One person lifts this door by 16 mm and pulls it off four studs on the front of a 750 mm wide indoor breaker cubicle, 600 a year; in mm, X from the left, Y forward from the frame and Z up, the studs (13 heads, 8 necks 3 long) are at X17/733 Z160/850. It carries a hood, X25–325 Z43–812, bearing at Y110 with 10 wide lips at the sides (at top and bottom 14 wide, 1.5 clear), windows of 70 × 126 at X628 Z466/648 with screws 68 above and below their middles, and grips riveted on top at X140/235/515/610 Y102. Lifting, it must pass 24 wide tabs with screw heads out to Y3.7 at X60/315/435/690 and a 22 wide locking bolt at X153.5, Y1.3–6; a plinth ends at Z40, a fascia begins at Z986, and an arc inside may push with 45 mbar (estimate).

The hood bears 110 mm in front of the frame, so the door is a tray 109 mm deep, laser cut and folded from 1.52 mm DC01. Its sides return in 27 mm lips, which hold the keyholes. Each has a 14 mm entry for the stud's head and, 16 mm above, a slot 8.6 mm wide whose end rests on the neck.

At 45 mbar the gas pushes with 0.0045 MPa × 746 × 918 mm = 3.1 kN, or 0.8 kN on each stud. The heads overlap the slots by 2.2 mm on each side.

The 280 × 741 mm opening leaves sheet behind all the hood's lips, and the side ones are welded to it. Notches 28 mm wide in the top's rear edge pass the fascia tabs and their screws, and one of 25 mm passes the locking bolt. The door is powder coated after welding, but the keyholes stay bare, so that the studs earth it.

The part in CadQuery (millimetres):

```python
"""Breaker door. X and Z are as in the text above, but y runs back, and the frame's front lies at y = 20: y = 20 - Y."""

import cadquery as cq

SKIN = 1.52
CLEAR = {3: 3.4, 4: 4.5, 5: 5.5, 6: 6.6, 8: 9, 10: 11, 12: 13.5}
SMALL_RIVET_HOLE = 3.4
BAY = 375
MID = BAY / 2
WIDE = 2 * BAY
FLANGE_HOLE_X = 17
DOOR_Z, DOOR_GAP, DOOR_BACK_Y, DOOR_LIP = (42, 960), 2, 19, 27
DOOR_LIFT, DOOR_STUD_ZS = 16, (160, 850)
DEEP_DOOR_Y = -90
WINDOW_X, WINDOW_W, WINDOW_H, WINDOW_SCREW = 253, 70, 126, 68
MID_WINDOW_ZS = (466, 648)
SHORT_GRIP_W = 125
GRIP_RIVET_Y = 8
HOOD_X = (400, 700)  # counts from the left side of the next cubicle, BAY further left than X
HOOD_Z = (43, 812)
HOOD_LIP = 10
FASCIA_TAB_U = 127.5
SLIDE_W = 22
LOCK_U = -34
REACH = 4  # of the cutters, to both sides of the sheet's face


def middle(span):
    return (span[0] + span[1]) / 2


def size(span):
    return span[1] - span[0]


def about(centre, width):
    return (centre - width / 2, centre + width / 2)


def block(y, z, width, depth, height):
    """A block centred on the door's width, with its low y and z sides as given."""
    return cq.Workplane(origin=(BAY, y, z)).box(width, depth, height, centered=(True, False, False))


def along_y(y, points):
    return cq.Workplane("XZ", origin=(0, y + REACH, 0)).pushPoints(points)


def along_z(points):
    return cq.Workplane("XY", origin=(0, 0, DOOR_Z[1] - REACH)).pushPoints(points)


def cutouts(y, points, w, h, r):
    return along_y(y, points).rect(w, h).extrude(2 * REACH).edges("|Y").fillet(r)


width = WIDE - 2 * DOOR_GAP
depth = DOOR_BACK_Y - DEEP_DOOR_Y
height = size(DOOR_Z)

# front with the side flanges and their return lips
side_z, side_h = DOOR_Z[0] + 2 * SKIN, height - 4 * SKIN
sides = (
    block(DEEP_DOOR_Y, side_z, width, depth, side_h)
    .edges("|Z").fillet(2 * SKIN)
    .cut(
        block(DEEP_DOOR_Y + SKIN, side_z, width - 2 * SKIN, depth - 2 * SKIN, side_h)
        .edges("|Z").fillet(SKIN)
    )
    .cut(block(0, side_z, width - 2 * DOOR_LIP, depth, side_h))
)

# front with the bottom and top flanges; the top one is 0.5 deeper
ends = (
    block(DEEP_DOOR_Y, DOOR_Z[0], width - 4 * SKIN, depth + 0.5, height)
    .edges("|X and <Y").fillet(2 * SKIN)
    .cut(
        block(DEEP_DOOR_Y + SKIN, DOOR_Z[0] + SKIN, width, depth, height - 2 * SKIN)
        .edges("|X and <Y").fillet(SKIN)
    )
    .cut(block(DOOR_BACK_Y, DOOR_Z[0], width, 1, SKIN))
)

door = sides.union(ends)

# pass the fascias' screws as the door is lifted
tabs = [(u, DOOR_BACK_Y + 0.5) for bay in (0, BAY) for u in about(bay + MID, 2 * FASCIA_TAB_U)]
door = door.cut(along_z(tabs).rect(28, 8).extrude(2 * REACH))

window_x = BAY + WINDOW_X
windows = [(window_x, z) for z in MID_WINDOW_ZS]
screws = [(window_x, z + s * WINDOW_SCREW) for z in MID_WINDOW_ZS for s in (-1, 1)]
door = door.cut(cutouts(DEEP_DOOR_Y, windows, WINDOW_W, WINDOW_H, 2))
door = door.cut(along_y(DEEP_DOOR_Y, screws).circle(CLEAR[3] / 2).extrude(2 * REACH))

grip_rivets = [
    (u, DEEP_DOOR_Y + GRIP_RIVET_Y) for bay in (0, BAY) for u in about(bay + MID, SHORT_GRIP_W - 30)
]
door = door.cut(along_z(grip_rivets).circle(SMALL_RIVET_HOLE / 2).extrude(2 * REACH))

# keyholes, left bare of paint, so that the studs earth the door
studs = [(x, z) for x in (FLANGE_HOLE_X, WIDE - FLANGE_HOLE_X) for z in DOOR_STUD_ZS]
slots = [(x, z - DOOR_LIFT / 2) for x, z in studs]
heads = [(x, z - DOOR_LIFT) for x, z in studs]
door = door.cut(cutouts(DOOR_BACK_Y, slots, 8.6, DOOR_LIFT + 8, 4))
door = door.cut(along_y(DOOR_BACK_Y, heads).circle(14 / 2).extrude(2 * REACH))

# passes the locking bolt
door = door.cut(along_z([(MID + LOCK_U, DOOR_BACK_Y)]).rect(SLIDE_W + 3, 13).extrude(2 * REACH))

hood = [(middle(HOOD_X) - BAY, middle(HOOD_Z))]
door = door.cut(cutouts(DEEP_DOOR_Y, hood, size(HOOD_X) - 2 * HOOD_LIP, size(HOOD_Z) - 28, 2))

result = door
```
